- Lower end of an actuator's rod; it stands and swivels in a foot.
- Datum: centre of the swivel, z up the rod.
- Foot: a 20.1 mm spherical socket in a boss 30 mm across, whose top is at z 7. Around it is a cup with a 76 mm mouth, up to z 14. The boss moves 7 mm any way in the cup.
- The rod leans up to 8.1°.
- Rod: 35 mm outside, end face at z 38, M28 × 1 thread inside, 34 mm deep.
- Inside the rod a screw end, 10 mm across with a 16 mm clip 3 mm above its end and a 26.5 mm bush 4 mm above its end, comes down to z 75, and 9 mm lower if an end stop is crushed.
- Load: 1,442 N, 4,300 N at peak; 320 N sideways.
- Must come off on site; tightened to 40 N·m.
- 1,200 a year.

All the main shapes are round, so the tip is turned in one piece from aluminium, and only two holes are drilled off the axis.

A 20 mm ball fills the socket. Above it a 2.5 mm cove leaves a neck of 13.3 mm, which carries 4,300 N at 31 MPa; the side load adds about 12 MPa. The body starts at z 11, so at 8.1° of lean it still clears the boss by about 2 mm.

The body tapers from 48 to 42 mm and shoulders against the rod's end. Its width leaves room in the underside for two 5 mm holes, 34 mm apart, for a face spanner. At 40 N·m each pin pushes with 1,180 N: 29 MPa over 8 mm of depth.

The M28 spigot is 31 mm long and ends at z 69. The screw could come down to z 66, so an 18 mm recess, 8 mm deep, takes its end and clip. The bush is too wide for the recess, but then stands at z 70, about 1 mm above the spigot, which must not be made longer.

CAD program (build123d, mm):

```python
"""Rod tip. Its origin is the centre of the ball."""

import math
from build123d import *

ON_BASE = (Align.CENTER, Align.CENTER, Align.MIN)
UNDER = (Align.CENTER, Align.CENTER, Align.MAX)
ROD_THREAD = 28
SPIGOT_L = 31
RELIEF = 2.5
TIP_RECESS_D, TIP_RECESS = 18, 8  # takes the screw's end when the end stop is crushed
BALL_R, COVE_R = 10, 2.5
CONE_FROM, CONE_TO, CONE_D = 11, 38, (48, 42)
PIN_HOLE, PIN_DEPTH, PIN_SPAN = 5, 8, 34  # in the tip's underside, for a face spanner


def half_section(*points):
    """A turned piece's section in XZ from (r, z) corners; (r, z, radius) is reached by an arc."""
    with BuildSketch(Plane.XZ) as sketch:
        with BuildLine():
            for a, b in zip(points, points[1:] + points[:1]):
                RadiusArc(a[:2], b[:2], b[2]) if len(b) > 2 else Line(a[:2], b)
        make_face()
    return sketch.sketch


def circle_of(d, count=4, start=45):
    return [(d / 2 * math.cos(a), d / 2 * math.sin(a)) for a in (math.radians(start + 360 * k / count) for k in range(count))]


def spigot(z, way):
    """The thread that goes into the rod, from its shoulder at z."""
    r = ROD_THREAD / 2
    return [(r - 0.8, z), (r - 0.8, z + way * RELIEF), (r, z + way * RELIEF), (r, z + way * (SPIGOT_L - 1)), (r - 1, z + way * SPIGOT_L)]


COVE_Z = CONE_FROM - COVE_R
COVE_AT = math.sqrt((BALL_R + COVE_R) ** 2 - COVE_Z ** 2)
BALL_END = (COVE_AT * BALL_R / (BALL_R + COVE_R), COVE_Z * BALL_R / (BALL_R + COVE_R))
TIP_CONE = [(CONE_D[0] / 2 - 1, CONE_FROM), (CONE_D[0] / 2, CONE_FROM + 1), (CONE_D[1] / 2, CONE_TO - 0.5), (CONE_D[1] / 2 - 0.5, CONE_TO)]
PIN_HOLES = circle_of(PIN_SPAN, 2, 0)

with BuildPart() as part:
    revolve(half_section((0, -BALL_R), (*BALL_END, -BALL_R), (COVE_AT, CONE_FROM, COVE_R), *TIP_CONE, *spigot(CONE_TO, 1), (0, CONE_TO + SPIGOT_L)), Axis.Z)
    with Locations((0, 0, CONE_TO + SPIGOT_L)):
        Cylinder(TIP_RECESS_D / 2, TIP_RECESS, align=UNDER, mode=Mode.SUBTRACT)
    with Locations((0, 0, CONE_FROM)), Locations(PIN_HOLES):
        Cylinder(PIN_HOLE / 2, PIN_DEPTH, align=ON_BASE, mode=Mode.SUBTRACT)

result = part.part
```
